Two crossed straps hang under a barbecue cart's floor and carry its gas cylinder. Please design the lower one. The datum is the underside of the floor sheet, at the centre of its 346 mm cylinder hole.

- Floor: one M4 screw at each end, 186.7 mm from the centre.
- Upper strap: crosses at right angles, 42 mm wide, its underside 130 mm down. One M4 screw joins the two at the centre.
- Cylinder: 315 mm across, foot ring 230 mm. It must sit level on both straps, 126 mm down.
- Paving: 153 mm down.

The full cylinder weighs 240 N. Normally the straps share it, but an uneven foot could put it all on yours. It lives outdoors and gets wet. We need 40,000 a year.

The strap is a U of 2.5 mm DC01, 42 mm wide. One die ribs, pierces and blanks it; then it is folded and powder coated. The legs are 324 mm apart inside, which leaves 4.5 mm each side of the cylinder and centres it.

The base's top face is 130 mm down, where the upper strap lies on it. The cylinder sits 126 mm down, so four ribs rise 4 mm. Their flat tops run from 36 to 140 mm from the centre, and the foot ring lands at 115. Their feet start at 32 mm, clear of the upper strap's edge at 21.

If this strap took everything, each floor screw would carry 120 N, 71.7 mm outside the foot ring. With ends free to slide, that puts 8,600 N·mm ÷ 39 mm³ = 221 MPa at the centre hole, above DC01's lowest yield; this case is to be tested. Shared, it is 110 MPa, which is why the seats must lie level.

CAD program (CadQuery, mm):

```python
"""Lower tank support."""

import cadquery as cq

CLEAR_4 = 4.6
BOTH = (-1, 1)
TANK_SCREW = 132
SUPPORT_R, SUPPORT_H, SUPPORT_T = 162, 130, 2.5  # the straps that the cylinder stands on
SUPPORT_RIB, SUPPORT_SEAT = (104, 5.6, 2.5), 126  # the tops of both straps' ribs lie level, so far down

depth = SUPPORT_H
low = depth + SUPPORT_T
wide = SUPPORT_R + SUPPORT_T

# The bent strap, with square corners at first
support = (
    cq.Workplane("XZ")
    .polyline([
        (-200, 0), (-SUPPORT_R, 0), (-SUPPORT_R, -depth),
        (SUPPORT_R, -depth), (SUPPORT_R, 0), (200, 0),
        (200, -SUPPORT_T), (wide, -SUPPORT_T), (wide, -low),
        (-wide, -low), (-wide, -SUPPORT_T), (-200, -SUPPORT_T),
    ])
    .close()
    .extrude(21, both=True)
)


def bends(*heights):
    """The bend edges that lie at those heights."""
    return support.edges("|Y").filter(
        lambda e: abs(e.Center().x) < wide + 1
        and any(abs(e.Center().z - z) < 0.01 for z in heights)
    )


support = bends(0, -low).fillet(2 * SUPPORT_T)  # outside
support = bends(-SUPPORT_T, -depth).fillet(SUPPORT_T)  # inside

# Screw holes in both ends and in the middle of the strap
support = (
    support.copyWorkplane(cq.Workplane("XY"))
    .pushPoints([(s * TANK_SCREW * 2 ** 0.5, 0) for s in BOTH] + [(0, 0)])
    .hole(CLEAR_4)
)

# Embossed ribs with a flat top and walls at 45 degrees
height = depth - SUPPORT_SEAT
foot = (
    cq.Sketch()
    .rect(SUPPORT_RIB[0] + 2 * height, SUPPORT_RIB[1] + 2 * height)
    .vertices()
    .fillet(SUPPORT_RIB[2] + height)
)
rib = cq.Workplane("XY").placeSketch(foot).extrude(height, taper=45)
ribs = cq.Workplane("XY").rarray(176, 18, 2, 2).eachpoint(lambda loc: rib.val().moved(loc))
support = support.union(ribs.translate((0, 0, -depth))).cut(ribs.translate((0, 0, -low)))

support = support.faces("<X or >X").edges("|Z").fillet(5)

result = support
```
